- Links a winch line to a cargo hook, and holds the hook well below the aircraft's belly when wound in.
- Datum: the hook jaw's pivot, upward.
- Its top lies at 205 mm. There it enters a guide cone, open by 30 degrees a side and 21.5 mm wide at the mouth, at any lean up to 30 degrees. A switch in the cone senses metal within 3 mm.
- Line: braided, 1.5 mm, tied in the stem; the knot must not touch the cone.
- Hook body: it takes the stem from 16 to 27 mm, with a 3 mm cross pin at 20.5.
- Load: 210 N in line with the stem.
- Rain and dust; 120 a year.

A leaning stem must find the cone and trip the switch every time. So the top is a half ball of 5 mm radius, which looks the same to the cone at any angle. The stem has to be metal for the switch, and 6061 bar, 10 mm across, keeps it light.

The line enters through a 2 mm hole down the ball's axis. It is knotted in a 5 mm cross hole 16 mm lower, where the knot stays clear of the cone. That hole is the weakest section: about 30 mm² remain, and 210 N gives 7 MPa.

Left sharp, the 2 mm hole's edges at the ball and over the knot would cut the braid as the load swings, and drop it. So both are rounded to 0.5 mm, and polished with abrasive cord drawn through the hole. At the ball the rounding ends 1.7 mm from the axis; even at a lean of 30 degrees, the cone touches the ball 2.5 mm from it.

The foot starts at 16.2 mm and stands at full diameter in the hook body. Its 3.05 mm hole for the pin has 2.8 mm of metal below it, which shears at about 4 MPa.

It is turned at both ends and cross drilled. The long middle stays plain bar.

The model, in FreeCAD:

```python
"""Hook stem. Its whole section stands in the hook body. The line goes in through the ball at the top, and is knotted in the cross hole."""

import FreeCAD as App
import Part
from FreeCAD import Vector

LEAD_IN, RUNNING = 0.4, 0.05
UP = Vector(0, 0, 1)
DOWN = Vector(0, 0, -1)
AFT = Vector(0, 1, 0)
FORE = Vector(0, -1, 0)
HOOK_Z, STEM_D, STEM_TOP = 304, 10, 509
STEM_FOOT, STEM_PIN, STEM_PIN_Z = 16.2, 3, 20.5
LINE_EDGE = 0.5  # radius at both ends of the line's hole, where the loaded braid bends; polished
OVER = 1  # the drills start and end this far outside the stem


def drill(shape, at, d, depth, way=DOWN):
    return shape.cut(Part.makeCylinder(d / 2, depth, at, way)).removeSplitter()


r, top = STEM_D / 2, STEM_TOP - HOOK_Z
shank_z = STEM_FOOT + LEAD_IN
foot = Part.makeCone(r - LEAD_IN, r, LEAD_IN, Vector(0, 0, STEM_FOOT))
shank = Part.makeCylinder(r, top - r - shank_z, Vector(0, 0, shank_z))
ball = Part.makeSphere(r, Vector(0, 0, top - r), UP, 0, 90, 360)
stem = shank.multiFuse([foot, ball]).removeSplitter()

stem = drill(stem, Vector(0, 0, top + OVER), 2, 16 + OVER)
stem = drill(stem, Vector(0, r + OVER, top - 16), 5, STEM_D + 2 * OVER, FORE)  # this way, the surface's seam lies clear of the rounded edge
rims = [
    e for e in stem.Edges
    if not isinstance(e.Curve, Part.Line) and all(v.X ** 2 + v.Y ** 2 < 2 for v in e.Vertexes)
]
stem = stem.makeFillet(LINE_EDGE, rims)
stem = drill(stem, Vector(0, -r - OVER, STEM_PIN_Z), STEM_PIN + RUNNING, STEM_D + 2 * OVER, AFT)

result = stem
Part.show(result)
```
